The back wall and ceiling of a dispenser's open work space, seen by the user and welded to its neighbours before they are painted. Datum: the wall's front face, the machine's centre line and the deck's top.

- Sides: 176.3 mm each way. The ceiling ends at a brow 94 mm in front and 311 mm up, whose outer corners have a 25 mm radius.
- The pump's centring ring, 41.9 mm across, enters at 104 left and 147 up. Its M4 and M3 screws pass 31.7 mm left and right of that point, 12.7 mm lower, and clamp the sheet between the pump's steel sleeves, which stand on it round the screws, and a plate behind.
- A needle arm, 6 wide and 12 high, moves on the centre line, its middle from 92 to 142 up.
- A carrier arm, 36 wide, 11 to 15 up, moves 70 mm each way.
- Hands need headroom at the front. Spills on the deck.
- 200 a year.

Wall and ceiling are one sheet of 1.21 mm steel, so no seam runs across the back of the work space. The sheet is laser cut, rolled to a 30 mm radius at the knee, then welded and powder coated with its neighbours.

The knee lies 256.5 mm over the deck. From there the ceiling rises forward at 30 degrees to the brow, which gives the hands their headroom. Its front corners are rounded to fit inside the brow's.

The plate behind locates the pump, so the wall only has to stay clear: its hole is 44 mm, 1 mm free all round. The screw holes are 5.5 and 4.5 mm.

The needle arm gets a slot 8 mm wide and 75.5 mm high. The carrier arm's slot is 178 x 5.6 mm, which leaves 1 mm at each end of travel. Its sill stands 10 mm over the deck, above a shallow spill.

CAD program (CadQuery, mm):

```python
"""Wall.

x runs to the right from the centre line, y to the rear from the wall's front face, and z up from the bench: the deck's top is z = 79.
The screen face is the machine's sloping front above the brow.
"""

import math
import cadquery as cq

WIDTH = 355
HEIGHT = 550
HALF = WIDTH / 2
SKIN = 1.21
ROOT = 0.1
INNER = HALF - SKIN
CORNER = 25
LEAN = 30  # of the screen face from upright, and of roof, seam and soffit from level
SIN, COS, TAN = math.sin(math.radians(LEAN)), math.cos(math.radians(LEAN)), math.tan(math.radians(LEAN))
DECK_TOP = 79
APEX_Y = -14.5
FACE_L, CAP_L = 147, 12  # white and blue lengths of the screen face
SOFFIT_Z, SOFFIT_R = 335.5, 30  # where the soffit's plane meets the wall
CLEAR = {2: 2.4, 2.5: 2.9, 3: 3.4, 4: 4.5, 5: 5.5}
X_STROKE = 70  # each way
CARRIER_Z = 84.5
CARRIER_H = 9.5
TONGUE_TOP = CARRIER_Z + CARRIER_H
TONGUE_T = 4
TONGUE_W = 36
X_SLOT_L, X_SLOT_H = 2 * X_STROKE + TONGUE_W + 2, TONGUE_T + 1.6
X_SLOT_Z = TONGUE_TOP - TONGUE_T / 2
Z_SLOT_W, Z_SLOT_LOW, Z_SLOT_TOP = 8, 154, 229.5
PUMP_X, PUMP_Z = -104, 226
HOOK, FIXING = (-31.7, -12.7), (31.7, -12.7)  # the head's standard fixing holes
SPIGOT_D = 42
SOFFIT = cq.Plane((0, 0, SOFFIT_Z), (1, 0, 0), (0, -SIN, -COS))  # y to the front, z outward


def on_face(down, inward=0):
    """y and z of a point down the screen face and behind it."""
    return APEX_Y - down * SIN + inward * COS, HEIGHT - down * COS - inward * SIN


BROW_Y, BROW_TOP = on_face(FACE_L + CAP_L)
KNEE = math.tan(math.radians(45 - LEAN / 2))  # set-back of a bend between a slope and an upright, for each mm of depth
PUMP_SCREWS = [(PUMP_X + u, PUMP_Z + v) for u, v in (HOOK, FIXING)]

low, nose = DECK_TOP + ROOT, -BROW_Y / COS
tip = (BROW_Y, SOFFIT_Z - BROW_Y * TAN)
section = [(0, low), (0, SOFFIT_Z), tip, (tip[0] + SKIN * SIN, tip[1] + SKIN * COS), (SKIN, SOFFIT_Z + SKIN * KNEE),
           (SKIN, low)]
r = CORNER - SKIN - ROOT
wall = (
    cq.Workplane("YZ", origin=(ROOT - INNER, 0, 0))
    .polyline(section)
    .close()
    .extrude(2 * (INNER - ROOT))
    .edges(cq.selectors.NearestToPointSelector((0, 0, SOFFIT_Z)))
    .fillet(SOFFIT_R)
    .edges(cq.selectors.NearestToPointSelector((0, SKIN, SOFFIT_Z + SKIN * KNEE)))
    .fillet(SOFFIT_R + SKIN)
)

# the soffit fits inside the brow's corners
bend = nose - CORNER / COS
corners = (
    cq.Sketch()
    .push([(0, bend + CORNER)])
    .rect(WIDTH, 2 * CORNER)
    .push([(0, bend)])
    .rect(WIDTH - 2 * CORNER, 2 * r / COS, mode="s")
    .push([(CORNER - HALF, bend), (HALF - CORNER, bend)])
    .ellipse(r, r / COS, mode="s")
    .reset()
)
wall = wall.cut(cq.Workplane(SOFFIT).placeSketch(corners).extrude(-SKIN))

# its sill is 10 over the deck, and its ends clear the carrier's arm by 1
x_slot = (
    cq.Workplane("XZ", origin=(0, 0, X_SLOT_Z))
    .rect(X_SLOT_L, X_SLOT_H)
    .extrude(-SKIN)
    .edges("|Y")
    .fillet(1)
)
openings = (
    cq.Workplane("XZ")
    .pushPoints([(0, (Z_SLOT_LOW + Z_SLOT_TOP) / 2)])
    .slot2D(Z_SLOT_TOP - Z_SLOT_LOW, Z_SLOT_W, 90)
    .pushPoints([(PUMP_X, PUMP_Z)])
    .circle(SPIGOT_D / 2 + 1)
    # the coat is masked round the screws, where the pump's sleeves stand
    .pushPoints(PUMP_SCREWS[:1])
    .circle(CLEAR[5] / 2)
    .pushPoints(PUMP_SCREWS[1:])
    .circle(CLEAR[4] / 2)
    .extrude(-SKIN)
)

result = wall.cut(x_slot).cut(openings)
```
